Two control boxes hang side by side on the rail of a patient table, and their open ends have to be closed.

Each end is a rectangle 102 mm deep and 105 mm high. Behind it, a hook and a lip hold the box on the rail, which runs on past the end and touches its back edge, so the closure must not stand out there. Each end has four M4 threads, 12 mm deep, each 7 mm in from both edges of its corner. The facing ends of the two boxes stand only 10 mm apart, and both closures must fit in that gap, with whatever holds them.

There is no load beyond a knock from a hand. The ends are touched with gloves, wiped with disinfectant, and taken off for wiring work. Four are needed per table, so 120 a year.

The 10 mm gap sets the thickness. Two caps of 2 mm with M4 button heads, 2.2 mm high, take 8.4 mm and leave 1.6 mm; at 3 mm the heads would collide.

A flat plate is enough at that thickness. I cut it by laser from 6061, to the full 102 × 105 mm of the box end, so no ledge collects dirt. Four 4.5 mm holes give the M4 screws a little play to line the edges up; at the back the plate has to end flush or just inside, or it bears on the rail.

The corners have a 1 mm radius. Tumbling takes the burr off all edges at once, which is cheaper than working on 120 small plates by hand, and anodising protects the surface from disinfectant. The plate is symmetrical, so one cap fits any of the four ends, either way round.

The part in FreeCAD (millimetres):

```python
"""Control box cap, drawn where it sits on the table: x runs across from the table's middle, y up from the floor, and z = 0 is halfway through the plate."""

import FreeCAD as App
import Part
from FreeCAD import Vector

CLEAR = {3: 3.4, 4: 4.5, 5: 5.5, 6: 6.6, 8: 9, 10: 11, 12: 13.5, 16: 17.5}
CONTROL_Y = (-420, -318)
CONTROL_Z = (803, 908)

CONTROL_CAP_SCREWS = [(y, z) for y in (CONTROL_Y[0] + 7, CONTROL_Y[1] - 7) for z in (CONTROL_Z[0] + 7, CONTROL_Z[1] - 7)]
CONTROL_CAP_T = 2

cap = Part.makeBox(
    CONTROL_Y[1] - CONTROL_Y[0],
    CONTROL_Z[1] - CONTROL_Z[0],
    CONTROL_CAP_T,
    Vector(CONTROL_Y[0], CONTROL_Z[0], -CONTROL_CAP_T / 2),
)
cap = cap.makeFillet(1, [e for e in cap.Edges if e.BoundBox.ZLength > CONTROL_CAP_T / 2])
cap = cap.cut([
    Part.makeCylinder(CLEAR[4] / 2, CONTROL_CAP_T, Vector(x, y, -CONTROL_CAP_T / 2))
    for x, y in CONTROL_CAP_SCREWS
])

result = cap
Part.show(result)
```
